If the chain of a lift breaks, this part must stop the falling carriage, 610 N at rest and about 6 kN in the shock. It swings on a 12 mm shoulder, 10 mm long, that also holds a 1.5 mm washer. From that pivot, the mast's back wall lies 27 to 30 mm behind, 3 mm thick, with slots 11 mm wide and 32 mm high every 50 mm. In front, 60 mm away, a foot hung on the chain holds the part clear; it drops 14.6 mm when the chain lets go. A spring is anchored 27 mm in front of the pivot and 70 mm below it, and must then swing the part into a slot. Dusty, rarely moved, 300 a year.

The pawl is a two-armed lever. The tail rests on the foot at 60 mm, and the tooth hangs 46 mm below the pivot. The foot's drop turns it by 14 degrees. Held clear, the tooth stays nearly 3 mm off the wall; let go, it reaches 35 mm back, 5 mm past the wall's far side.

The wall pushes up behind the pivot, which turns the tooth further into the slot, so the load holds it in. The tail then presses on the foot with 6,000 × 28.5 / 60 = 2,850 N. At the tail's root the section is 26 by 8 mm and sees about 140 MPa, so S355 has more than twice that in hand.

At 8 mm it fits the 8.5 mm left on the shoulder and the 11 mm slot. The outline is laser-cut. The pivot hole is drilled to 12.2 mm to swing freely, and a reamed 8 mm hole at 28 mm takes a pin for the spring. Zinc plating keeps it from rusting fast while it waits.

The part in FreeCAD (millimetres):

```python
"""Catch pawl. Drawn as it stands in a slot, with its pivot on the y axis."""

import FreeCAD as App
import Part
from FreeCAD import Vector
from math import cos, radians, sin, tan

SHOULDER_D = 12
ANCHOR_D = 8
PAWL_T = 8
PAWL_SWING = 14
PAWL_TAIL = 60
PAWL_TIP_D = 12
PAWL_TOOTH = (35, -46)
PAWL_SPRING_ARM = 28
Y = Vector(0, 1, 0)


def polar(radius, degrees, centre=(0, 0)):
    return centre[0] + radius * cos(radians(degrees)), centre[1] + radius * sin(radians(degrees))


def figure(corners):
    """A face in the xz plane bounded by corners (u, v) or (u, v, radius)."""
    points = [Vector(c[0], 0, c[1]) for c in corners]
    path = []
    arcs = []
    for i, corner in enumerate(corners):
        p = points[i]
        if len(corner) == 2:
            path.append((p, p))
            arcs.append(None)
            continue
        radius = corner[2]
        back = (points[i - 1] - p).normalize()
        ahead = (points[(i + 1) % len(points)] - p).normalize()
        half = back.getAngle(ahead) / 2
        start = p + back * (radius / tan(half))
        end = p + ahead * (radius / tan(half))
        middle = p + (back + ahead).normalize() * (radius / sin(half) - radius)
        path.append((start, end))
        arcs.append(Part.Arc(start, middle, end).toShape())

    edges = []
    for i, arc in enumerate(arcs):
        edges.append(Part.LineSegment(path[i - 1][1], path[i][0]).toShape())
        if arc:
            edges.append(arc)
    return Part.Face(Part.Wire(edges))


def rod(diameter, centre, length):
    """A cylinder along Y from y = 0, through centre (x, z)."""
    return Part.makeCylinder(diameter / 2, length, Vector(centre[0], 0, centre[1]), Y)


(u, v), (tip, under), r = polar(PAWL_TAIL, 180 + PAWL_SWING / 2), PAWL_TOOTH, PAWL_TIP_D / 2
pawl = figure([(u, v + r), (-PAWL_SPRING_ARM - 4, 13, 10), (15, 16, 12), (22, under + 20, 5), (tip, under + 6, 1), (tip, under, 1), (4, under, 5), (-16, -12, 5),
               (u + 14, v - 1), (u, v - 3)]).extrude(Y * PAWL_T)
pawl = pawl.fuse(rod(PAWL_TIP_D, (u, v), PAWL_T)).removeSplitter()
pawl = pawl.cut(rod(SHOULDER_D + 0.2, (0, 0), PAWL_T))
pawl = pawl.cut(rod(ANCHOR_D, (-PAWL_SPRING_ARM, 0), PAWL_T))

result = pawl
Part.show(result)
```
